This shaft spins the out-of-balance weights that shake a roller's axle: 2,460 rpm, either way round, in grease. 1,000 a year. Measure from its middle.

- Two roller bearings, bore 60, have their inner rings from 51.3 to 79.3 on each side and need a shoulder of at least 69. Each carries 19 kN.
- A loose weight in the middle turns half a turn on the shaft at every reversal. Its bush has a bore of 75, and it needs 29 of width.
- A fixed weight, bore 70 and 35 thick, sits on each side of it, with a 12 × 8 × 28 key.
- A gear with a 20 bore is screwed to one end, 80 out, by three M6 on a 40 circle, and drives with up to 12.4 N m.

When the loose weight lands on its stop, it jerks the fixed weights with about 0.96 kN m.

The bearings set the diameters, not strength. The moment in the middle is 19 kN × 65.5 less the fixed weights' 14 kN × 32, about 0.8 kN m, or 19 MPa at 75 mm.

The steps fall outward, so everything slides on from its own end: a collar of 74.9 for the bush, 70.05 for the pressed weights, 60.02 for the bearings. The collar is 29 wide and its shoulders set the weights' distance. The 70 seat ends at 51.3 and serves as the bearing's shoulder.

The stop's blow is the hard case for the keys. But it lands on the fixed weights, whose own inertia, about 0.06 kg m², takes up most of it. The keys pass on only what speeds up the shaft and gears, about 0.005 kg m²: 8%, or 0.04 kN m each. That presses less than 20 MPa on the keyway's flank, without counting the press fit. So the keys don't call for a strong steel; quenched and tempered 42CrMo4 has plenty in hand, and its collar can be hardened.

The shaft is turned with grinding stock. The collar is induction hardened, because the bush slides there, and all seats are ground in one holding so that they run true. That is done between centres, so each end has a 60° centre hole, drilled 4 and 8.5 wide at its mouth. Without them a chuck would cover one end's seats, and the shaft would have to be turned round to grind those. Shoulders have reliefs 2.5 wide for the wheel. A pilot 8 long centres the gear, so its screws only clamp.

The model, in CadQuery:

```python
"""Exciter shaft."""

import math
import cadquery as cq

PITCH = {3: 0.5, 4: 0.7, 5: 0.8, 6: 1, 8: 1.25, 10: 1.5, 12: 1.75, 16: 2}
SIDES = (1, -1)
SPINE_T = 25
MOUNT_H = 45
CHEEK_IN = SPINE_T / 2 + MOUNT_H
CHEEK_T = 26
CHEEK_OUT = CHEEK_IN + CHEEK_T
PAD_Z = CHEEK_OUT - 1
EXCITER_BEARING = (60, 110, 28)
BEARING_OUT = PAD_Z - 3
SHAFT_SEAT = 60.02
FIXED_T = 35
FIXED_BORE = 70
LOOSE_T = 28
LOOSE_BORE = 75
COLLAR_HALF = LOOSE_T / 2 + 0.5
SHAFT_HALF, GEAR_PILOT, GEAR_SCREWS, GEAR_THREAD = 80, (20, 8), (3, 20), 15


def turned(outline):
    """Revolves an outline of (radius, z) about z."""
    return cq.Workplane("XZ").polyline(outline).close().revolve(360, (0, 0, 0), (0, 1, 0))


def tapped(d, depth):
    """A blind thread down from the origin, drilled three pitches deeper to the drill's point."""
    pitch = PITCH[d]
    drill, drilled = d - pitch, depth + 3 * pitch
    return turned([(0, 0), (d / 2, 0), (d / 2, -depth), (drill / 2, -depth),
                   (drill / 2, -drilled), (0, -drilled - 0.3 * drill)])


BEARING_IN = BEARING_OUT - EXCITER_BEARING[2]
SHAFT_SHOULDER = BEARING_IN - 0.2  # its flat reaches to 69.4 across, where the bearing asks for 69
FIXED_R = FIXED_BORE / 2 + 0.025
RELIEF, SHAFT_RELIEFS = (2.5, 0.3), [(FIXED_R, COLLAR_HALF), (SHAFT_SEAT / 2, SHAFT_SHOULDER)]  # grinding reliefs: width and depth, and the shoulders that have them
WEIGHT_KEY, WEIGHT_KEY_Z = (12, 8, 28), COLLAR_HALF + FIXED_T / 2 + 1
KEY_FLOOR = FIXED_BORE / 2 - 5
CENTRE_HOLE = (4, 8.5, 7.4)  # 60 degrees, for grinding between centres: drill, mouth and depth
CENTRES = [(SHAFT_HALF + GEAR_PILOT[1], 1), (-SHAFT_HALF, -1)]  # z, and the way out

collar = cq.Workplane("XY").cylinder(2 * COLLAR_HALF, LOOSE_BORE / 2 - 0.05)
weight_seats = cq.Workplane("XY").cylinder(2 * SHAFT_SHOULDER, FIXED_R).edges(">Z or <Z").chamfer(0.3)
bearing_seats = cq.Workplane("XY").cylinder(2 * SHAFT_HALF, SHAFT_SEAT / 2).edges(">Z or <Z").chamfer(1)
pilot = (
    cq.Workplane("XY")
    .circle(GEAR_PILOT[0] / 2 - 0.01)
    .extrude(SHAFT_HALF + GEAR_PILOT[1])
    .edges(">Z")
    .chamfer(0.5)
)
shaft = bearing_seats.union(weight_seats).union(collar).union(pilot)

for s in SIDES:
    for r, z in SHAFT_RELIEFS:
        relief = (
            cq.Workplane("XY", origin=(0, 0, s * z))
            .circle(r + 1)
            .circle(r - RELIEF[1])
            .extrude(s * RELIEF[0])
        )
        shaft = shaft.cut(relief)

keyways = (
    cq.Workplane("ZX", origin=(0, KEY_FLOOR, 0))
    .pushPoints([(WEIGHT_KEY_Z, 0), (-WEIGHT_KEY_Z, 0)])
    .slot2D(WEIGHT_KEY[2], WEIGHT_KEY[0])
    .extrude(10)
)
shaft = shaft.cut(keyways)

screw_hole = tapped(6, GEAR_THREAD)
count, radius = GEAR_SCREWS
for k in range(count):
    a = math.radians(90 + 360 * k / count)
    shaft = shaft.cut(screw_hole.translate((radius * math.cos(a), radius * math.sin(a), SHAFT_HALF)))

drill, mouth, depth = CENTRE_HOLE
cone_depth = (mouth - drill) / 2 / math.tan(math.radians(30))
for z, s in CENTRES:
    centre = turned([
        (0, z),
        (mouth / 2, z),
        (drill / 2, z - s * cone_depth),
        (drill / 2, z - s * depth),
        (0, z - s * (depth + 0.3 * drill)),
    ])
    shaft = shaft.cut(centre)

result = shaft
```
